Fixed to the shaft of a pneumatic valve actuator, this part ends the 90 degree swing by meeting one of two adjustable screws, at up to 1.9 kN; 20,000 are needed a year. With the datum on the shaft axis at the part's underside, the screws lie along y at x ±9.5 mm and 4.25 mm up, with flat 4.8 mm tips at y 12.5 mm, and each end must be adjustable by 5 degrees either way. The steel shaft has an eight-lobed seat, 17.6 mm over its lobes, with scallops of 10 mm diameter down to 15.6 mm and two opposite lobes 4 degrees wider on each side, which lie along x when the valve is closed; the shaft turns anticlockwise, seen from above, to open it; a 20 mm thrust ring runs on top at 9.3 mm, and the part must turn freely inside 35 mm, or 23.5 mm above a height of 8 mm.

The outline is irregular and the load is on small spots, so the cam is investment cast in stainless 304. The top nest is milled and the lobed hole sized with a broach. I leave it unhardened to save a step.

The plan is a 24.4 mm round with two opposite square corners. One corner meets the left screw at one end of the swing, and the other meets the right screw 90 degrees later. The corners are rounded to 1.5 mm.

A flat stop would touch the screw's edge at every angle but one. Each stop is therefore crowned to R18, and contact stays within 0.6 mm of the tip's middle over the whole adjustment. The leaf is 6.8 mm high, to cover the tip. Contact stress is √(1,900 x 106,000 / (π x 4.7 x 18)) = 870 MPa, so the stops will bed in.

A 22.5 mm hub carries a 0.4 mm nest that centres the thrust ring.

The part in FreeCAD (millimetres):

```python
"""Stop cam."""

import FreeCAD as App
import Part
from FreeCAD import Vector
from math import acos, cos, degrees, radians, sin, sqrt

body_h = 80
ceiling_z = 66.5
recess_h = 0.3
nest_d, nest_h = 20.3, 0.4                # a nest centres each thrust bearing, one in the body and one in the cam
stop_pitch = 19
cam_z = 55.5
lobes, spline_d, scallop_d, scallop_root_d = 8, 17.6, 10, 15.6    # lobed seat of the cam, whose hole passes over an O-ring on the shaft, 15.1 across, as the cam goes on
master_shift = 4                                  # two opposite lobes are wider by so many degrees a side, so that the cam goes on in time only
scallop_angles = [(k + 0.5) * 360 / lobes + master_shift * (1, 0, 0, -1)[k % 4] for k in range(lobes)]
thrust_t = 1.2
end_play = 0.5                                    # over the inner thrust bearing
thrust_zs = (ceiling_z - end_play - thrust_t, body_h - recess_h - nest_h)
cam_w, leaf_w, cam_t, cam_corner_r = 25, 24.4, 6.8, 1.5           # over its stops and over its flats; it is as high as the screws' tips
crown_r = 18                                                      # each stop is crowned, and meets the middle of the tip at any trim
cam_hub_d, cam_play = 22.5, 0.1
cam_h = thrust_zs[0] - cam_z
cam_lead_d, cam_lead_h = 18.6, 1.2                                # lead-in of its hole


def polar(r, angle):
    return Vector(r * cos(radians(angle)), r * sin(radians(angle)), 0)


def lobed_outline(play=0.0):
    """The cam's seat: a round with eight scallops."""
    r, scallop_r = (spline_d + play) / 2, (scallop_d - play) / 2
    place_r = (scallop_root_d + scallop_d) / 2
    # half the angle that a scallop takes from the round
    half = degrees(acos((r**2 + place_r**2 - scallop_r**2) / (2 * r * place_r)))
    edges = []
    for a, b in zip(scallop_angles, scallop_angles[1:] + [scallop_angles[0] + 360]):
        edges.append(Part.Arc(polar(r, a - half), polar(place_r - scallop_r, a), polar(r, a + half)).toShape())
        edges.append(Part.Arc(polar(r, a + half), polar(r, (a + b) / 2), polar(r, b - half)).toShape())
    return Part.Face(Part.Wire(edges))


def cam_corner():
    """A corner of the cam, with a crowned stop on each side; the upper one faces the left screw."""
    x, y = stop_pitch / 2, cam_w / 2 - crown_r
    flat = leaf_w / 2
    centre = Vector(-x, y, 0)
    # the corner's round touches both crowns from inside
    inner_r = crown_r - cam_corner_r
    c = (x + y) / 2 + sqrt(inner_r**2 / 2 - ((x - y) / 2)**2)
    round_centre = Vector(-c, c, 0)
    upper = [
        Vector(0, flat, 0),
        Vector(-x + sqrt(crown_r**2 - (flat - y)**2), flat, 0),
        Vector(-x, cam_w / 2, 0),
        centre + (round_centre - centre) * (crown_r / inner_r),
    ]
    lower = [Vector(-p.y, -p.x, 0) for p in upper]
    tip = round_centre + polar(cam_corner_r, 135)
    return [
        Part.LineSegment(upper[0], upper[1]).toShape(),
        Part.Arc(upper[1], upper[2], upper[3]).toShape(),
        Part.Arc(upper[3], tip, lower[3]).toShape(),
        Part.Arc(lower[3], lower[2], lower[1]).toShape(),
        Part.LineSegment(lower[1], lower[0]).toShape(),
    ]


def make_cam_casting(play):
    """The cam before its nest is milled, with that play in its hole."""
    # a leaf with two square corners: one meets the left screw when closed, the other the right screw when open
    r = leaf_w / 2
    half = cam_corner() + [Part.Arc(Vector(-r, 0, 0), polar(r, 225), Vector(0, -r, 0)).toShape()]
    other_half = [e.rotated(Vector(0, 0, 0), Vector(0, 0, 1), 180) for e in half]
    leaf = Part.Face(Part.Wire(half + other_half)).extrude(Vector(0, 0, cam_t))
    # hub and lobed hole
    casting = leaf.fuse(Part.makeCylinder(cam_hub_d / 2, cam_h + nest_h)).removeSplitter()
    casting = casting.cut(lobed_outline(play).extrude(Vector(0, 0, cam_h + nest_h)))
    return casting.cut(Part.makeCone(cam_lead_d / 2, scallop_root_d / 2 - 1, cam_lead_h))


cam = make_cam_casting(cam_play)
# nest of the inner thrust bearing
cam = cam.cut(Part.makeCylinder(nest_d / 2, nest_h, Vector(0, 0, cam_h)))

result = cam.removeSplitter()
Part.show(result)
```
